In a spray manifold, three plastic valve blocks in a line are drawn against a 20 mm square stainless feed tube that lies in a slot in their front faces. This part carries the tube, closes the slots and presses the tube onto its gasket. From the manifold's middle, the blocks are centred at 0 and 330 mm either side, are 56 mm high and end at 465 mm; the tube ends at 470, where its caps are welded on. Each block takes four M5 screws, 60 mm either side of its centre and 19 mm above and below the tube's axis. The middle block's screws also hold a hanger against the front. The line carries herbicide at up to 6.2 bar. Eighty a year.

The part has to be flat, weldable to the tube and proof against herbicide, so it is 4 mm stainless 304 sheet, cut by laser and not folded.

At 930 × 56 mm it covers the blocks exactly. It stops 5 mm short of the tube at each end, which keeps it clear of the cap welds. Twelve 5.5 mm holes match the blocks' screws. They lie in two rows, above and below the tube, so the pull on the gasket is even.

The tube is held through four 8 mm plug-weld holes, at 150 and 430 mm either side of the middle. They put little heat into a long thin assembly, and lie at least 40 mm along from the nearest screw. A clamp over the tube would have needed room inside the slots.

The model, in CadQuery:

```python
"""Manifold plate. The tube is plug-welded to it; it closes the cassettes' slots, and presses the tube onto its gasket."""

import cadquery as cq

SIDES = (-1, 1)  # right, left
NARROW_PITCH = 30
WIDE_PITCH = 120
NARROW = 10
WIDE = 3
NARROW_LENGTH, WIDE_LENGTH = NARROW * NARROW_PITCH, (WIDE - 1) * WIDE_PITCH + NARROW_PITCH
WIDE_Y = (NARROW_LENGTH + WIDE * WIDE_PITCH) / 2
BACK_PLATE = 4
WELD_ROOM = 5
PLUG_WELD_D = 8
PLUG_WELD_YS = (-430, -150, 150, 430)
MANIFOLD_LENGTH = 2 * (WIDE_Y + WELD_ROOM) + WIDE_LENGTH
CASSETTE_HEIGHT = 56
CASSETTE_SCREWS = [(y, z) for y in (-60, 60) for z in (-19, 19)]
CLEARANCE = {3: 3.4, 4: 4.5, 5: 5.5, 6: 6.6, 8: 9, 12: 13.5, 16: 17.5}


def outer_screws():
    return [(s * WIDE_Y + y, z) for s in SIDES for y, z in CASSETTE_SCREWS]


plate = (
    cq.Workplane("YZ")
    .rect(MANIFOLD_LENGTH - 2 * WELD_ROOM, CASSETTE_HEIGHT)
    .extrude(BACK_PLATE)
    .edges("|X")
    .fillet(3)
    .faces(">X")
    .workplane(origin=(0, 0, 0))
    .pushPoints(CASSETTE_SCREWS + outer_screws())
    .hole(CLEARANCE[5])
    .pushPoints([(y, 0) for y in PLUG_WELD_YS])
    .hole(PLUG_WELD_D)
)

result = plate
```
